This hub is the fixed core of a direct-drive rotor motor on a spraying drone. From the top face of its motor plate (z = 0), it is centred in a 48.3 mm hole and held by four M5 screws from below, on a radius of 29.5 mm. The stator has a 66 mm bore and rests at z 12; it brings 55 N m at peak, through a 6 × 6 × 18 mm key, and heat. Two 6004 bearings, 20 × 42 × 12 mm, fill z -4 to 8 and z 36 to 48, and the rotor pulls upward with 800 N. A wave spring, 0.6 mm high when fitted, preloads the upper bearing from below. We build 1,200 of these motors a year.

Everything here is concentric, so I turn the hub from 6061-T6, which is light and carries the stator's heat to the plate.

The 800 N lift goes through the lower bearing to a shoulder above it. That seat is tight, 41.98 mm, because aluminium grows when warm. The upper seat is 42.01 mm, so that its ring can float on the spring.

The stator is a bonded slip fit on 65.95 mm. Its seat ends at z 34, below the upper bearing, so the stator cannot squeeze that seat shut. The key takes 55 / 0.033 = 1,670 N on a flank about 12 × 3.5 mm, or 40 MPa.

A 74 mm foot, 12 mm high, leaves 5 mm of wall outside the M5 threads, and a 48 mm pilot centres the hub. Between the bearings a 50 mm recess saves weight, and leaves 4.5 mm of wall under the keyway.

The model, in CadQuery:

```python
"""Stator hub."""

import cadquery as cq

HUB_PILOT = 48
HUB_H = 48
HUB_D = 66
HUB_FOOT_D = 74
HUB_FOOT_H = 12
HUB_PILOT_H = 4
HUB_SCREWS_R = 29.5
BEARING_D = 42
BEARING_W = 12
HUB_SEAT_TOP, STATOR_PLAY = 34, 0.05  # the stator is a bonded slip fit that ends below the floating bearing, so nothing closes that bearing's seat
KEY_W, KEY_L, KEY_Z, KEY_DEPTH = 6, 18, 23, 3.5  # DIN 6885 A; it takes the stator's torque and clocks its leads
TAP, PITCH, THREAD = 5, 0.8, 12  # a metric thread of that length, drilled two pitches deeper

HUB_STATOR_R = (HUB_D - STATOR_PLAY) / 2
HUB_OUTSIDE = [(HUB_PILOT / 2 - 0.5, -HUB_PILOT_H), (HUB_PILOT / 2, -HUB_PILOT_H + 0.5), (HUB_PILOT / 2, 0), (HUB_FOOT_D / 2, 0), (HUB_FOOT_D / 2, HUB_FOOT_H),
               (HUB_STATOR_R, HUB_FOOT_H), (HUB_STATOR_R, HUB_SEAT_TOP), (HUB_D / 2 - 1, HUB_SEAT_TOP + 1), (26, HUB_SEAT_TOP + 1), (26, HUB_H)]
HUB_SEAT_R = BEARING_D / 2 - 0.01  # N7, as the aluminium grows when it is warm; this lower bearing carries the lift
HUB_FLOAT_R, HUB_SPRING_H = BEARING_D / 2 + 0.006, 0.6  # H7: the upper one floats on a wave spring. Both have C3 clearance
HUB_FLOOR = HUB_H - BEARING_W - HUB_SPRING_H
HUB_INSIDE = [(BEARING_D / 2 + 0.5, HUB_H), (HUB_FLOAT_R, HUB_H - 0.5), (HUB_FLOAT_R, HUB_FLOOR), (18, HUB_FLOOR), (18, BEARING_W - HUB_PILOT_H),
              (HUB_SEAT_R, BEARING_W - HUB_PILOT_H), (HUB_SEAT_R, -HUB_PILOT_H + 0.5), (BEARING_D / 2 + 0.5, -HUB_PILOT_H)]
HUB_RECESS_R, HUB_RECESS = 25, (15, 31)  # it lightens the hub between its bearings
KEY_FLOOR = cq.Plane(origin=(0, HUB_D / 2 - KEY_DEPTH, KEY_Z), xDir=(0, 0, 1), normal=(0, 1, 0))

hub = cq.Workplane("XZ").polyline(HUB_OUTSIDE + HUB_INSIDE).close().revolve(360, (0, 0), (0, 1))

recess = cq.Workplane("XY", origin=(0, 0, HUB_RECESS[0])).circle(HUB_RECESS_R).extrude(HUB_RECESS[1] - HUB_RECESS[0])
keyway = cq.Workplane(KEY_FLOOR).slot2D(KEY_L, KEY_W).extrude(KEY_W)
screws = cq.Workplane("XY").polarArray(HUB_SCREWS_R, 45, 360, 4)
drills = screws.circle((TAP - PITCH) / 2).extrude(THREAD + 2 * PITCH)
threads = screws.circle(TAP / 2).extrude(THREAD)

result = hub.cut(recess).cut(keyway).cut(drills).cut(threads)
```
